An upright, fan-cooled motor drives the carriage of an outdoor jib. This part is the wall of its rain hood. Heights are from the motor's flange, distances from the motor's axis.

- Motor: 120 mm across, 183 mm high, fan at the top, in a cowl that begins at 131 mm. The fan draws air in through the cowl's top and blows it down along the motor's fins. Air must enter and leave.
- Lid: a flat sheet with its underside at 195 mm, cut to this part's outline and welded to it. It is screwed to the motor and carries the hood.
- Terminal box: on one side, 75 mm wide, from 30 to 105 mm high, reaching 94 mm out. The hood must lift off with the box in place.
- A rail crosses below, its top at -15 mm.
- The carriage stops 101 mm away on one side.
- Rain, dust and sun; no load but wind.
- Quantity: 120 a year.

A rolled sheet cylinder suits a round motor and needs no tooling of its own. I laser cut a blank of 1.5 mm DC01, roll it to 150 mm outside and weld the seam; it is painted together with its lid.

The inside is 147 mm, which leaves 13.5 mm round the motor for cooling air. The wall is 190 mm high and stops 5 mm above the flange, so the air can leave at the open foot and the rail is cleared by 20 mm.

The fan has its own inlet. With a plain wall, fresh air must rise through the same gap in which the warm air is blown down, and the fan draws much of that in again. So the blank has 16 upright slots, 12 mm wide and 30 mm high, evenly spaced with the seam midway between two of them, from 145 to 175 mm above the flange. Together they open 5760 mm², against 5660 mm² for the gap round the cowl, and the warm air is blown away from them, so the fan draws mainly fresh air. Slots 8 mm wide would open only two thirds of the gap's area. They face the closed side of the cowl, so rain that comes in runs down outside it.

A notch 84 mm wide and 106 mm high, open at the foot, lets the hood lift straight off past the terminal box. It leaves nearly 4 mm on each side of the box and 6 mm above it. I put the seam in the middle of the notch, so only 84 mm of it remain to be welded. The carriage stays 26 mm away.

CAD program (FreeCAD, mm):

```python
"""Travel hood. z = 0 is its foot, 5 mm above the motor's flange; HOOD_FOOT and HOOD_TOP are heights above the ground."""

import math
import FreeCAD as App
import Part
from FreeCAD import Vector

SHEET = 1.5
HOOD_D = 150
HOOD_FOOT = 3735
HOOD_TOP = 3925
HOOD_NOTCH, HOOD_NOTCH_H = 84, 106  # at the back, for the motor's terminal box
HOOD_SLOTS, HOOD_SLOT_W, HOOD_SLOT_H, HOOD_SLOT_Z = 16, 12, 30, 140  # the fan's air inlets, beside its cowl; z from the hood's foot


def polar(radius, angle):
    return Vector(radius * math.cos(math.radians(angle)), radius * math.sin(math.radians(angle)), 0)


def round_tube(diameter, wall, height):
    return Part.makeCylinder(diameter / 2, height).cut(Part.makeCylinder(diameter / 2 - wall, height))


hood = round_tube(HOOD_D, SHEET, HOOD_TOP - HOOD_FOOT)
hood = hood.cut(Part.makeBox(0.2, HOOD_D, HOOD_TOP - HOOD_FOOT, Vector(-0.1, 0, 0)))  # welded seam

corners = [polar(HOOD_D, 90 + side * math.degrees(math.asin(HOOD_NOTCH / HOOD_D))) for side in (-1, 1)]
notch = Part.Face(Part.makePolygon([Vector(0, 0, 0), *corners, Vector(0, 0, 0)]))
hood = hood.cut(notch.extrude(Vector(0, 0, HOOD_NOTCH_H)))

slot = Part.makeBox(4 * SHEET, HOOD_SLOT_W, HOOD_SLOT_H, Vector(HOOD_D / 2 - 2 * SHEET, -HOOD_SLOT_W / 2, HOOD_SLOT_Z))
hood = hood.cut([
    slot.rotated(Vector(0, 0, 0), Vector(0, 0, 1), (i + 0.5) * 360 / HOOD_SLOTS)  # the seam lies midway between two slots
    for i in range(HOOD_SLOTS)
])

result = hood
Part.show(result)
```
